This rack lifts a microscope's stage when the focus pinion turns. Datum: y runs back from the optical axis and z up from the bench, with the stage at its parked height.

- It sits on the flat back of an aluminium slide, 26 mm wide, at y = 66.
- Steel pinion: module 0.5, 13 teeth, profile shift +0.3, teeth 10 mm long. Its axis lies across the instrument at y = 79.9, z = 108.5.
- Travel: 6 mm up and 5 mm down.
- The rack passes a window in the pinion's sleeve, 12 mm wide, whose floor is at y = 77.4.
- It ends the rise by meeting a 3 mm stop screw at y = 68, with its tip at z = 148.
- Load: 15 N of stage plus 10 N from a resting hand.
- Yearly number: 20,000.

The pinion's axis and the slide's back settle the depth. With a shift of 0.3 the pitch line lies 0.5 x (6.5 + 0.3) = 3.4 mm from the axis, at y = 76.5. The tooth tips are then at y = 77, so the bar is 11 mm deep and clears the sleeve by 0.4 mm. A width of 10 mm matches the pinion and leaves 1 mm on either side in the window.

I cut it from brass flat bar and mill the gaps straight across it with a rack cutter. Brass machines freely and runs well on a steel pinion. Under 25 N at the tip, a tooth 1.19 mm thick at its root sees 6 x 25 x 1.125/(10 x 1.19²) = 12 MPa, which is little.

Thirteen gaps cover the 11 mm stroke with at least 3.4 mm to spare at each end. Two countersunk M3 screws, 34 mm apart, lie outside the teeth.

The bar runs up to z = 142. Its top end therefore meets the stop screw after exactly 6 mm, and the slide needs no stop of its own.

CAD program (FreeCAD, mm):

```python
"""Focus rack."""

import FreeCAD as App
import Part
from FreeCAD import Vector
from math import pi, radians, tan

Y = Vector(0, 1, 0)
MODULE, BACKLASH = 0.5, 0.05
FOCUS_Y = 79.9
FOCUS_Z = 108.5
PINION_TEETH, PINION_SHIFT = 13, 0.3
MESH = MODULE * (PINION_TEETH / 2 + PINION_SHIFT)
FOCUS_WAY_WIDE = 66
PITCH_Y = FOCUS_Y - MESH
RACK_FIRST, RACK_LAST = -6, 6  # gaps are counted from the one at FOCUS_Z
RACK_Z = 86
RACK_TOP = 142
RACK_BOLTS = [Vector(0, PITCH_Y + MODULE, z) for z in (92, 126)]
BOLT_D, BOLT_DEPTH, BOLT_SINK = 3.4, 12, 6.8


def half(v):
    """Half the width of a gap at height v above the pitch line."""
    return pi * MODULE / 4 + BACKLASH / 2 + v * tan(radians(20))


def rack_gap(z):
    """The space between two teeth, centred at z."""
    low, high = -1.25 * MODULE, 1.1 * MODULE
    points = [Vector(-6, PITCH_Y + v, z + s * half(v))
              for s, v in ((-1, low), (1, low), (1, high), (-1, high))]
    return Part.Face(Part.makePolygon(points + points[:1])).extrude(Vector(12, 0, 0))


def drill(at):
    """A countersunk screw hole, going down along -Y."""
    r, sink = BOLT_D / 2, BOLT_SINK / 2
    points = [at + Vector(u, v, 0)
              for u, v in ((0, 1), (sink, 1), (sink, 0), (r, r - sink), (r, -BOLT_DEPTH), (0, -BOLT_DEPTH))]
    return Part.Face(Part.makePolygon(points + points[:1])).revolve(at, Y, 360)


rack = Part.makeBox(10, PITCH_Y + MODULE - FOCUS_WAY_WIDE, RACK_TOP - RACK_Z,
                    Vector(-5, FOCUS_WAY_WIDE, RACK_Z))
gaps = [rack_gap(FOCUS_Z + k * pi * MODULE) for k in range(RACK_FIRST, RACK_LAST + 1)]
holes = [drill(at) for at in RACK_BOLTS]

result = rack.cut(gaps + holes)
Part.show(result)
```
